- The job: seal a plastic encoder cover to an aluminium bracket for IP65, and seal the cable that leaves through their joint.
- Stops on the cover hold the two faces 1.2 mm apart. Datum: shaft axis, y up, in the plane midway between the faces.
- The bracket face is open inside a 70 mm circle. The cover's rim is 2.5 mm wide, its inner edge 37.3 mm from the axis on the flats.
- Bracket and cover share one outline, within 0.1 mm: a square of 79.8 mm, its corners cut away round the mounting bolts at (±31.8, ±31.8) to a radius of 5.3 mm, with a turret for the cable on top. From that radius each cut runs straight along x = ±26.5 to the top or bottom, and slopes at 25° to the side, which it meets at y = ±22.2. The turret is 26 mm wide and reaching y = 49.3.
- Stops of 5.4 mm at (±35.8, ±19.5) and 4.6 mm at (±9, 44.3) surround the screws.
- Screw recesses of 7.4 mm at (±21, ±35) lead to the outside, so the seal must pass inside them. The cover has bosses round them, 10.6 mm across, and 9 mm ones at the first four stops.
- The cable, 7.2 mm across, leaves along +y in a round seat of 9.5 mm that starts at y = 38.
- The cover is thin and must not bow. 30,000 a year.

Squeezing a full-width sheet would bow a thin cover between its screws. Only a narrow bead does the sealing here: 1 mm wide and 1.6 mm thick, squeezed to 1.2 mm, which is 25%. The web that carries it is 1.0 mm thick and lies loose in the gap, so it takes no clamping force.

The bead follows the rim's inner edge and curves inside all the screw holes and recesses, so no thread can leak inward. The web has holes 0.4 mm larger than the stops, which also place it.

Where the cable crosses the joint a separate grommet would leave two more leak paths. It is therefore moulded on, and the bead runs into it. Its wall of 1.4 mm is pressed to 1.15 mm between cable and seat, 18%.

Soft NBR, compression moulded with a pin through the cable hole, suits both shapes.

CAD program (build123d, mm):

```python
"""Cover gasket, drawn in its place in the motor: the plane midway between the faces is at z = -73.6, and the bracket lies toward +z."""

from functools import cache
from math import cos, radians, sqrt, tan
from build123d import *

BOLT_CIRCLE = 90
HALF, EDGE_R = 39.9, 1.5
NOTCH_R = 5.3
NOTCH_SLOPE = 25
JOINT_Z = -73
TIE_X, TIE_Y = 21, 35
RECESS_R = 35
EAR_X = 35.8
EAR_Y = 19.5
WALL = 2.5
EAR_BOSS = 9
TIE_BOSS = 10.6
GASKET_T, GASKET_GAP, STOP_D = 1, 1.2, 5.4
BEAD_W, BEAD_T = 1, 1.6  # soft, 50 Shore A, so that the cover hardly bows
TURRET_W = 26
TURRET_Y = 49.3
CLAMP_X = 9
CLAMP_Y = 44.3
CLAMP_STOP = 4.6
CABLE_D = 7.2
SLEEVE_D = 10
SLEEVE_Y = 38
BOLT_XY = BOLT_CIRCLE / 2 / sqrt(2)
CABLE_Z = JOINT_Z - GASKET_GAP / 2
CUT = Mode.SUBTRACT


def corners(x, y):
    return [(x, y), (-x, y), (-x, -y), (x, -y)]


TIES = corners(TIE_X, TIE_Y)
EARS = corners(EAR_X, EAR_Y)
CLAMPS = [(-CLAMP_X, CLAMP_Y), (CLAMP_X, CLAMP_Y)]


def turned(*points):
    """A solid of revolution through (diameter, z) points; a third number rounds that corner."""
    with BuildPart() as solid:
        with BuildSketch(Plane.XZ) as section:
            Polygon(*[(d / 2, z) for d, z, *_ in points], align=None)
            for d, z, radius in (point for point in points if len(point) == 3):
                fillet(section.vertices().sort_by_distance((d / 2, z, 0))[0], radius)
        revolve(axis=Axis.Z)
    return solid.part


def outline(inset=0):
    """The housing's section: a square, notched round the mounting bolts."""
    arm, slope = BOLT_XY - NOTCH_R, radians(NOTCH_SLOPE)
    ramp = lambda x: BOLT_XY - (NOTCH_R + inset) / cos(slope) + (BOLT_XY - x) * tan(slope)
    with BuildSketch() as section:
        Polygon((0, 0), (HALF - inset, 0), (HALF - inset, ramp(HALF - inset)), (arm - inset, ramp(arm - inset)), (arm - inset, HALF - inset), (0, HALF - inset), align=None)
        fillet(section.vertices().sort_by_distance((arm, arm, 0))[0], NOTCH_R + inset)
        fillet([section.vertices().sort_by_distance(p)[0] for p in ((HALF, arm, 0), (arm, HALF, 0))], EDGE_R)
        mirror(about=Plane.YZ)
        mirror(about=Plane.XZ)
    return section.sketch


def turret_outline(inset=0):
    """The housing's section with the encoder cable's turret on top."""
    with BuildSketch() as section:
        add(outline(inset))
        with Locations((0, HALF)):
            RectangleRounded(TURRET_W - 2 * inset, 2 * (TURRET_Y - HALF - inset), 1)
    return section.sketch


def cable_way(d, y0=RECESS_R - 1, y1=TURRET_Y + 1):
    return Pos(0, y0, CABLE_Z) * Rot(-90, 0, 0) * turned((0, 0), (d, 0), (d, y1 - y0), (0, y1 - y0))


@cache
def make_cover_gasket():
    """A loose web with a narrow bead and the encoder cable's grommet; these two are drawn free, and squeezed by a quarter and a fifth."""
    with BuildSketch() as inside:  # the bead follows the cover's inner edge, inside all screw holes
        add(outline(WALL - 0.15))
        for places, d in ((EARS, EAR_BOSS), (TIES, TIE_BOSS)):
            with Locations(*places):
                Circle(d / 2 - 0.25, mode=CUT)
    sealed = inside.faces().sort_by(SortBy.AREA)[-1]
    with BuildPart() as gasket:
        with BuildSketch(Plane.XY.offset(CABLE_Z)):
            add(turret_outline(0.3))
            Circle(RECESS_R + 0.5, mode=CUT)
            for places, d in ((EARS, STOP_D), (CLAMPS, CLAMP_STOP)):
                with Locations(*places):
                    Circle(d / 2 + 0.2, mode=CUT)
        extrude(amount=GASKET_T / 2, both=True)
        with BuildSketch(Plane.XY.offset(CABLE_Z)):
            offset(sealed, BEAD_W)
            add(sealed, mode=CUT)
        extrude(amount=BEAD_T / 2, both=True)
        add(cable_way(SLEEVE_D, SLEEVE_Y, TURRET_Y - 0.3))
        add(cable_way(CABLE_D), mode=CUT)
    return gasket.part


result = make_cover_gasket()
```
